This is the housing over the fan of a small robot vacuum. It guides about 1.5 l/s from a round inlet on top to an exhaust at the rear. The origin is the fan's axis, on top of the flat plate that closes the housing from below.

The impeller is 50 mm across and its blades end at 7.7 mm. The dust bin's 22 mm outlet comes down from above onto a sponge ring, 32 mm outside and 3 mm thick, stuck round the inlet; the bin's underside is at 13.3 mm, and a round bead on it, 27 mm in mean diameter and 1.2 mm wide, reaches down to 12 mm. The exhaust should end 55.6 mm behind the axis. Posts for 2.6 mm screws are at (35, 2), (-39.5, 0), (9, -38) and (-29, -38) mm, and 1.8 mm pegs on the plate at (35, -2.4) and (-39.5, -4.4). With the bin out, a 12 mm finger mustn't reach the blades. 100,000 a year.

The air needs a passage that widens as it collects more flow. The wall starts 27 mm from the axis, about 2 mm off the impeller, and spirals out to 34 mm before it runs straight back to a mouth 32 mm wide.

The passage is 8.5 mm high, which leaves 0.8 mm over the blades. With a 1.5 mm roof the top is at 10 mm, so the 3 mm sponge has room under the bin, whose bead sinks 1 mm into it and seals.

The inlet is 22 mm, to match the bin's outlet. Seven curved spokes, 1.1 mm wide, run to a 6 mm centre and leave gaps of less than 9 mm at the rim, too small for the finger.

ABS is moulded with the open side down. The mouth runs out through the lower edge, so the core forms passage and exhaust together and no slide is needed. Lugs 1.3 mm thick take the four screws, and two 2 mm holes over the pegs set the scroll true to the impeller.

CAD program (OpenSCAD, mm):

```openscad
// Fan scroll. z counts from the floor under the robot: the top of the plate, the brief's zero, is at SCROLL_Z = 24.5.

$fn = 96;
eps = 0.01;

THIN = 1.5;  // inner mouldings
RIB = 1.1;
DRAFT = 1;
CLEAR = 2.9;
FAN_Z = 23;
SCROLL_H = 8.5;
SCROLL_Z = FAN_Z + THIN;
SCROLL_TOP = SCROLL_Z + SCROLL_H + THIN;
TONGUE_R = 27;
TONGUE_ANGLE = -110;
SCROLL_R = 34;
SCROLL_ANGLE = 193;
OUTLET_W = 32;
OUTLET_Y = -55.6;  // from the fan's axis
INLET_D = 22;
GUARD_SPOKES = 7;
FAN_SCREWS = [[35, 2], [-39.5, 0], [9, -38], [-29, -38]];  // from the fan's axis
FAN_PEGS = [for (i = [0, 1]) FAN_SCREWS[i] - [0, 4.4]];
FAN_LUG = 1.3;
ARC_STEPS = 48;  // facets in each arc of the spiral

function polar(r, angle, about = [0, 0]) = about + r * [cos(angle), sin(angle)];

function bearing(a, b) = atan2(b[1] - a[1], b[0] - a[0]);

function lean(height, draft = DRAFT) = height * tan(draft);

function unit(v) = v / norm(v);

// The centre of the circle through three points.
function centre(a, b, c) =
    let (u = b - a, v = c - a)
    a + [v[1] * (u * u) - u[1] * (v * v), u[0] * (v * v) - v[0] * (u * u)] / (2 * cross(u, v));

// The point at fraction t of the arc from a through b to c.
function on_arc(a, b, c, t) =
    let (
        m = centre(a, b, c),
        from = bearing(m, a),
        to = bearing(m, c),
        sweep = cross(b - a, c - a) > 0 ? (to - from + 720) % 360 : -((from - to + 720) % 360)
    )
    polar(norm(a - m), from + t * sweep, m);

// An anticlockwise outline with every side moved inwards by d.
function inset(points, d) =
    let (n = len(points))
    [for (i = [0 : n - 1])
        let (
            p = points[i],
            u = unit(p - points[(i + n - 1) % n]),
            v = unit(points[(i + 1) % n] - p)
        )
        p + d * [-u[1] - v[1], u[0] + v[0]] / (1 + u * v)];

// The line from a to b, carried on past b by a distance in y.
function past(a, b, over) = b + (b - a) * over / abs(b[1] - a[1]);

module rounded(w, h, r, at = [0, 0]) {
    translate(at) offset(r = r) square([w - 2 * r, h - 2 * r], center = true);
}

// An outline drawn from its full size at height wide to height narrow; it runs on below wide by over.
module drafted(points, wide, narrow, over = 0) {
    n = len(points);
    low = inset(points, -lean(over));
    high = inset(points, lean(narrow - wide));
    polyhedron(
        points = concat(
            [for (p = low) [p[0], p[1], wide - over]],
            [for (p = high) [p[0], p[1], narrow]]
        ),
        faces = concat(
            [[for (i = [0 : n - 1]) i]],
            [[for (i = [n - 1 : -1 : 0]) n + i]],
            [for (i = [0 : n - 1]) [i, n + i, n + (i + 1) % n]],
            [for (i = [0 : n - 1]) [i, n + (i + 1) % n, (i + 1) % n]]
        )
    );
}

function spiral(angle, grow) =
    polar(TONGUE_R + (SCROLL_R - TONGUE_R) * (angle - TONGUE_ANGLE) / (SCROLL_ANGLE - TONGUE_ANGLE) + grow, angle);

// The air's way round the impeller and out to the rear, about the fan's axis; grown, the outside of its wall.
function scroll_outline(grow = 0, over = 0) =
    let (
        start = TONGUE_ANGLE + 4 * grow,
        points = [for (k = [0 : 8]) spiral(start + (SCROLL_ANGLE - start) * k / 8, grow)],
        nose = grow > 0 ? [] : [polar(TONGUE_R + THIN, TONGUE_ANGLE)],
        tongue = concat(nose, [points[0]])
    )
    concat(
        [for (k = [0 : 2 : 6], i = [0 : ARC_STEPS - 1])
            on_arc(points[k], points[k + 1], points[k + 2], i / ARC_STEPS)],
        [
            points[8],
            past(points[8], [-OUTLET_W / 2 - grow, OUTLET_Y], over),
            past(tongue[0], [OUTLET_W / 2 + 1.1 * grow, OUTLET_Y], over)
        ],
        nose
    );

module fan_lugs() {
    for (i = [2, 3]) {
        at = FAN_SCREWS[i];
        hull() {
            translate(at) circle(3.4);
            translate(at - [8 * sign(at[0]), 0]) circle(4.5);
        }
    }
    for (i = [0, 1]) {
        at = FAN_SCREWS[i];
        rounded(14, 10.4, 3, at - [3.6 * sign(at[0]), 1.8]);
    }
}

module scroll_room() {
    w = (OUTLET_W - 1) / 2;
    mouth = [for (p = [[-w, -1.5], [w, -1.5], [w, 1.5], [-w, 1.5]]) p + [0, OUTLET_Y]];
    drafted(scroll_outline(over = 0.1), SCROLL_Z, SCROLL_TOP - THIN, eps);
    drafted(mouth, SCROLL_Z, SCROLL_TOP - THIN, eps);
}

// An arc from radius r0 on +x to r1, which trails clockwise by an angle.
module blade(r0, r1, trail, thick) {
    a = polar(r0, 0);
    b = polar((r0 + r1) / 2, -0.42 * trail);
    c = polar(r1, -trail);
    steps = 24;
    for (i = [0 : steps - 1])
        hull()
            for (k = [i, i + 1])
                translate(on_arc(a, b, c, k / steps)) circle(d = thick);
}

module finger_guard() {
    circle(d = 6);
    for (k = [0 : GUARD_SPOKES - 1])
        rotate(k * 360 / GUARD_SPOKES) blade(2, INLET_D / 2 + 0.6, -50, RIB);
}

module holes(places, d) {
    for (at = places)
        translate([at[0], at[1], SCROLL_Z - eps]) cylinder(d = d, h = THIN + eps);
}

difference() {
    union() {
        drafted(scroll_outline(THIN), SCROLL_Z, SCROLL_TOP);
        translate([0, 0, SCROLL_Z]) linear_extrude(FAN_LUG) fan_lugs();
    }
    scroll_room();

    // inlet, round the finger guard
    translate([0, 0, SCROLL_TOP - THIN - eps])
        linear_extrude(THIN + 2 * eps)
            difference() {
                circle(d = INLET_D);
                finger_guard();
            }

    holes(FAN_SCREWS, CLEAR);
    holes(FAN_PEGS, 2);
}
```
